A translucent plastic light ring sits round the end of a robot arm, and this gasket keeps dust and splashes out at each of its two flat faces, 2,000 a year. Measured from the arm's axis, a metal spigot of 38.98 mm radius passes through the middle, the ring reaches from 39.35 to at least 42.35 mm, and the smaller of the two metal shoulders ends at 42.2 mm. The metal parts seat on each other elsewhere and leave 0.7 mm between ring and shoulder on either side, so the gasket must fill that gap without holding them apart, and let the plastic expand.

The gap is fixed by metal, so the gasket only has to be soft and thicker than 0.7 mm. I take 1 mm closed-cell foam: it is squeezed by 30%, and the ring floats between two cushions instead of being clamped hard. A rubber sheet of that thickness would press far harder on the plastic.

The hole's radius is 39 mm, so the spigot centres the gasket. A width of 3.2 mm brings the outer edge to 42.2 mm, flush with the smaller shoulder. That leaves at least 2.85 mm of foam on the ring's face. A plain flat ring can be die cut from sheet, and the same piece serves both faces.

The part in OpenSCAD (millimetres):

```openscad
// Status gasket. One on each face of the status ring, which so floats while the tool flange seats on metal.

$fn = 192;

TOOL_SEAT_R = 39;
STATUS_FOAM = 1;
GASKET_W = 3.2;

eps = 0.01;

module ring(inner, outer, z0, z1) {
    translate([0, 0, z0])
        difference() {
            cylinder(r = outer, h = z1 - z0);
            translate([0, 0, -eps])
                cylinder(r = inner, h = z1 - z0 + 2 * eps);
        }
}

inner = TOOL_SEAT_R;
outer = TOOL_SEAT_R + GASKET_W;
z0 = -STATUS_FOAM / 2;
z1 = STATUS_FOAM / 2;

ring(inner, outer, z0, z1);
```
